Aluminium profiles pass out through the side walls of a survey robot's body, and sand and splashes can follow them in. This part closes the gap round one profile.

- Profile: 20 x 40 mm, corners chamfered 1 mm. It has six slots: one in the middle of each 20 mm side, two in each 40 mm side, 10 mm either way from the centre.
- Each slot: 6.2 mm wide through a 1.8 mm lip, then 11 mm wide down to 3.4 mm, narrowing to 5.8 mm at its 6 mm depth.
- Wall: flat 2 mm aluminium with a window of 20.6 x 40.6 mm about the same centre. The part lies on its outer face.
- It goes on over the profile's free end, 100 mm from the wall.
- No load; salt water, sand and sun, -5 to 35 °C.
- 40 a year.

The open slots are the real leak: a plain rectangular collar would leave six channels straight into the body. So the opening follows the profile's whole outline, and six fingers fill the slots. Each finger is wider behind the lip than in its neck, so it cannot pull out sideways.

EPDM stands up to salt water and sun, and bends enough to slide along the profile. The sheet is 3 mm thick, which gives the 6.2 mm necks some stiffness as they are pushed on. Outside, the collar measures 32 x 52 mm. That is 6 mm beyond the profile, of which 5.7 mm lies on the wall past the window's edge, enough for a bed of sealant.

The shape is flat, so a laser cuts it from sheet. At 40 a year a rubber mould would not pay.

The model, in build123d:

```python
"""Member seal. Its fingers fill the profile's six slots where it leaves the robot's body."""

import math
from build123d import *

WALL_SEAL_T = 3
WALL_SEAL_LAP = 6
MEMBER_W = 20
MEMBER_H = 40
SLOT_W = 6.2
SLOT_LIP = 1.8
SLOT_ROOM = 11
SLOT_DEPTH = 6


def corners_of(size, x=0, y=0):
    return [(x + a * size[0] / 2, y + b * size[1] / 2) for a, b in ((-1, -1), (1, -1), (1, 1), (-1, 1))]


def oblong(size, r, x=0, y=0):
    return [(*p, r) for p in corners_of(size, x, y)]


def outline(plane, corners):
    """A closed sketch through corners (x, y) or (x, y, radius)."""
    points, turns = [Vector(*c[:2]) for c in corners], []
    for k, (c, p) in enumerate(zip(corners, points)):
        a, b = (points[k - 1] - p).normalized(), (points[(k + 1) % len(points)] - p).normalized()
        r, half = c[2] if len(c) > 2 else 0, math.radians(a.get_angle(b)) / 2
        turns.append([p + a * (r / math.tan(half)), p + (a + b).normalized() * (r / math.sin(half) - r), p + b * (r / math.tan(half))] if r else [p])
    with BuildSketch(plane) as sketch:
        with BuildLine():
            for before, turn in zip(turns[-1:] + turns, turns):
                if (turn[0] - before[-1]).length > 1e-6:
                    Line(before[-1], turn[0])
                if len(turn) == 3:
                    ThreePointArc(*turn)
        make_face()
    return sketch.sketch


def prism(plane, corners, length, mode=Mode.ADD):
    extrude(outline(plane, corners), amount=length, dir=plane.z_dir, mode=mode)


def member_section():
    """Outline of the 20 x 40 profile with its six slots, and of the hollow in its middle, which the seal doesn't use."""
    a, b, room = MEMBER_W / 2, MEMBER_H / 2, SLOT_ROOM / 2
    half = [(SLOT_W / 2, 0), (SLOT_W / 2, SLOT_LIP), (room, SLOT_LIP), (room, SLOT_DEPTH - 2.6), (room - 2.6, SLOT_DEPTH)]
    slot = [(-s, d) for s, d in half] + half[::-1]
    points = []
    for turn, reach, length, centres in ((0, b, a, [0]), (90, a, b, [-a, a]), (180, b, a, [0]), (270, a, b, [-a, a])):
        face = [(1 - length, 0), *[(c + s, d) for c in centres for s, d in slot], (length - 1, 0)]
        points += [tuple(Vector(s, d - reach).rotate(Axis.Z, turn))[:2] for s, d in face]
    hollow = [(-8, -2.6), (-5.6, -2.6), (-2.4, -5.8), (2.4, -5.8), (5.6, -2.6), (8, -2.6)]
    return points, hollow + [(-x, -y) for x, y in hollow]


with BuildPart() as seal:
    prism(Plane.XY, oblong((MEMBER_W + 2 * WALL_SEAL_LAP, MEMBER_H + 2 * WALL_SEAL_LAP), 4), WALL_SEAL_T)
    prism(Plane.XY, member_section()[0], WALL_SEAL_T, Mode.SUBTRACT)

result = seal.part
```
